- Grip surface of a prosthetic thumb, which also passes touch to two pressure sensors.
- Datum: the thumb's hinge axis. Lengths run to the tip; depths run from the axis toward the thumb's back.
- Inside lies a soft plastic bone: 15.6 mm wide, its back at depth 16.3, tapering from length 40 and ending near 57. Its root cover, 22.6 wide, ends at length 14.
- A motor with encoder, 10 × 12 mm, lies in a trough of the bone, centred at depth 9.65, from length 12.5 to 44.5, and stands out at the front. Wires run in front of it, up to depth 1. It goes in from the root, after this part is made.
- Sensor boards, 7.6 × 7.8 and 5.2 × 7.8 mm, meet at a right angle at the tip. The larger lies on the bone's front, from length 50 at depth 7.7 to length 57 at depth 5.1. Its five wires are soldered on before casting and run back to the front of the motor's trough.
- Pinch force 15 N; everyday handling. 20 a year.

Grip, softness over the sensors and a shape that closes round finished parts all point to silicone, cast in a simple mould with the bone and its sensors already inside. With a primer on the bone, the casting bonds the skin to it, so nothing else has to hold it.

A dummy of the motor and its wires, bored lengthwise so that the sensors' wires pass through it, lies in the mould and is drawn out toward the root. It leaves an open pocket into which the real motor slides later.

The skin starts at length 14, against the root cover, and ends in a dome at 63.5. It is 22 mm wide at the root, close to the cover's 22.6, and narrows toward the tip. Over the bone's back it is 1.6 mm thick, at the sides about 3, and over the wires about 1.4.

The sensors get the most, about 6 mm over the pad and 4.5 over the tip, thinning to about 2 at the tip board's back edge, so that a touch anywhere on the pad or tip presses on them through the silicone.

The part in build123d (millimetres):

```python
"""Thumb skin. Y is the hinge axis, Z runs to the tip and X toward the thumb's front, so that depths are negative X."""

import math
from bisect import bisect
from itertools import accumulate
from build123d import *

DIP_REST = 20
TIP_HALF = 2.8
PAD_SENSOR, TIP_SENSOR, SENSOR_Z, SENSOR_HIGH = (7.6, 7.8, 0.8), (5.2, 7.8, 0.8), 4, 1.3
CENTRES = 9.65
NOSE = 8
NOSE_FACE = -6
MOTOR_FACE = 12.5
MOTOR_W = 12
MOTOR_H = 10
MOTOR_L = 32
THUMB_HALF = 11.3
THUMB_BACK = -16.3
THUMB_NECK = 14
THUMB_TIP_AT = (-9.1, 0, 46)
THUMB_SKIN = [(THUMB_NECK - 1, -17.9, 0.4, 11), (22, -17.9, 0.4, 10.7), (32, -17.9, 0.3, 10.3), (40, -17.7, 0.3, 10), (47, -16.2, 0.8, 9.6), (53, -14, 1.8, 9),
              (58, -11.4, 2.2, 8), (61, -9, 1.6, 6.2), (62.8, -6.4, 0, 3.8), (63.5, -4, -2, 1.2)]
ADD = Mode.ADD
CUT = Mode.SUBTRACT


def sin(a):
    return math.sin(math.radians(a))


def cos(a):
    return math.cos(math.radians(a))


def point(frame, x=0, y=0, z=0):
    return list((frame * Pos(x, y, z)).position)


def side(frame, x, z):
    return tuple(point(frame, x, 0, z)[::2])


THUMB_TIP = Pos(*THUMB_TIP_AT) * Rot(0, DIP_REST, 0)
SENSOR_END = SENSOR_Z + PAD_SENSOR[0]


def block(xs, ys, zs, mode=ADD):
    add(Solid.make_box(*(abs(b - a) for a, b in (xs, ys, zs)), Plane((min(xs), min(ys), min(zs)))), mode=mode)


def side_face(profile, y=0):
    """A side profile; a third number rounds that corner."""
    face = Face(Wire.make_polygon([(p[0], 0, p[1]) for p in profile]))
    for x, z, r in (p for p in profile if len(p) == 3):
        face = face.fillet_2d(r, [face.vertices().sort_by_distance((x, 0, z))[0]])
    return face.moved(Pos(0, y, 0))


def slab(profile, y0, y1, mode=ADD):
    add(Solid.extrude(side_face(profile, y0), (0, y1 - y0, 0)), mode=mode)


def section(back, front, y0, y1, fullness, widest=0.5, count=16, quartered=True):
    """A smooth outline between two side points; fullness 2 is an ellipse and 8 nearly square."""
    back, front = (Vector(x, (y0 + y1) / 2, z) for x, z in (back, front))
    middle, fine = back + (front - back) * widest, []
    for a in range(0, 361):
        end, power = (back, fullness[0]) if cos(a) > 0 else (front, fullness[1])
        fine.append(middle + (end - middle) * abs(cos(a)) ** (2 / power) + Vector(0, math.copysign(abs(sin(a)) ** (2 / power), sin(a)) * (y1 - y0) / 2, 0))
    run = [0, *accumulate((b - a).length for a, b in zip(fine, fine[1:]))]
    spots = [(bisect(run, s := run[-1] * (k + 0.5) / count) - 1, s) for k in range(count)]
    points = [fine[i] + (fine[i + 1] - fine[i]) * ((s - run[i]) / (run[i + 1] - run[i])) for i, s in spots]
    if not quartered:
        return Wire([Edge.make_spline(points, periodic=True, parameters=list(range(count + 1)))])
    ring, quarter = points * 2, count // 4
    heading = lambda k: (ring[k + 1] - ring[k - 1]) * 2 / 3 - (ring[k + 2] - ring[k - 2]) / 12
    return Wire([Edge.make_spline(ring[k:k + quarter + 1], [heading(k), heading(k + quarter)], parameters=list(range(quarter + 1)), scale=False) for k in range(0, count, quarter)])


def flowing(rows, count):
    """Rows at even steps, on curves that pass through the given ones without overshooting them."""
    steps = [math.dist(a[:5], b[:5]) for a, b in zip(rows, rows[1:])]
    rates = [[(v - u) / h for u, v in zip(a, b)] for a, b, h in zip(rows, rows[1:], steps)]
    slopes = [rates[0], *([2 * p * q / (p + q) if p * q > 0 else 0 for p, q in zip(a, b)] for a, b in zip(rates, rates[1:])), rates[-1]]
    run, even = [0, *accumulate(steps)], []
    for i in range(count):
        k = min(bisect(run, s := run[-1] * i / (count - 1)), len(steps)) - 1
        t, h = (s - run[k]) / steps[k], steps[k]
        even.append([(1 + 2 * t) * (1 - t) ** 2 * a + t * (1 - t) ** 2 * h * p + t * t * (3 - 2 * t) * b + t * t * (t - 1) * h * q
                     for a, b, p, q in zip(rows[k], rows[k + 1], slopes[k], slopes[k + 1])])
    return even


def skin_rows(frame, rows, fullness):
    return [(*side(frame, back, z), *side(frame, front, z), half, fullness) for z, back, front, half in rows]


def digit(rows, count):
    return Solid.make_loft([section(r[:2], r[2:4], -r[4], r[4], (r[5], r[5])) for r in flowing(rows, count)])


def sensor_room():
    """Two sensor boards at right angles and their solder joints, as the silicone closes round them."""
    half = PAD_SENSOR[1] / 2
    with BuildPart() as room:
        block((0, PAD_SENSOR[2] + SENSOR_HIGH), (-half, half), (SENSOR_Z, SENSOR_END))
        block((-TIP_SENSOR[0] / 2, TIP_SENSOR[0] / 2), (-half, half), (SENSOR_END, SENSOR_END + TIP_SENSOR[2] + SENSOR_HIGH))
        block((0, 2.4), (-half, half), (-3, SENSOR_Z + 1.5))
    return room.part


def thumb_lug(end):
    return [(THUMB_BACK, end), (THUMB_BACK, -NOSE, 3.8), (NOSE_FACE, -NOSE), (5.6, -5.6, 5.6), (5.6, 5, 5), (-4.4, 5.6, 1.5), (-4.4, end)]


def motor_room():
    """The dummy that keeps the room for the thumb's motor, encoder and wires."""
    with BuildPart() as room:
        block((-CENTRES - MOTOR_H / 2 - 0.1, -3.4), (-MOTOR_W / 2 - 0.15, MOTOR_W / 2 + 0.15), (MOTOR_FACE - 1, MOTOR_FACE + MOTOR_L + 0.7))
        block((-4.6, -1), (-4.6, 4.6), (MOTOR_FACE - 1, MOTOR_FACE + MOTOR_L + 0.7))
    return room.part


def thumb_blank():
    with BuildPart() as bone:
        for z, back, front, half in ((THUMB_NECK - 1, THUMB_BACK, -8.6, 7.8), (40, THUMB_BACK + 0.2, -8.6, 7.6), (47, -14.8, -8.8, 6.4), (56.5, -9.2, -5.6, 3)):
            with BuildSketch(Plane.XY.offset(z)) as row:
                with Locations(((back + front) / 2, 0)):
                    Rectangle(front - back, 2 * half)
                fillet(row.vertices().group_by(Axis.X)[0], 2.2)
        loft(ruled=True)
        with Locations(THUMB_TIP):
            block((-2.6, 0), (-TIP_HALF, TIP_HALF), (0, SENSOR_END))
            block((0, 8), (-9, 9), (0, 20), CUT)
            block((-8, 8), (-9, 9), (SENSOR_END, 20), CUT)
        slab(thumb_lug(THUMB_NECK), -THUMB_HALF, THUMB_HALF)
    return bone.part


def thumb_form():
    with BuildPart() as form:
        add(digit(skin_rows(Pos(), THUMB_SKIN[:5], 3.2) + skin_rows(Pos(), THUMB_SKIN[5:], 2.6), 22))
        block((-20, 10), (-15, 15), (0, THUMB_NECK), CUT)
    return form.part


def thumb_cores():
    sensors = sensor_room()
    with BuildPart() as wires:
        add(sensors.moved(THUMB_TIP))
        slab([(-1, 44), (-1, 45.2), (-5.2, 50.4), (-9, 50.4), (-9.4, 44)], -PAD_SENSOR[1] / 2, PAD_SENSOR[1] / 2)
    return [thumb_blank(), wires.part]


form, cuts = thumb_form(), [*thumb_cores(), motor_room()]
with BuildPart() as skin:
    add(form)
    for cut in cuts:
        add(cut, mode=CUT)

result = skin.part
```
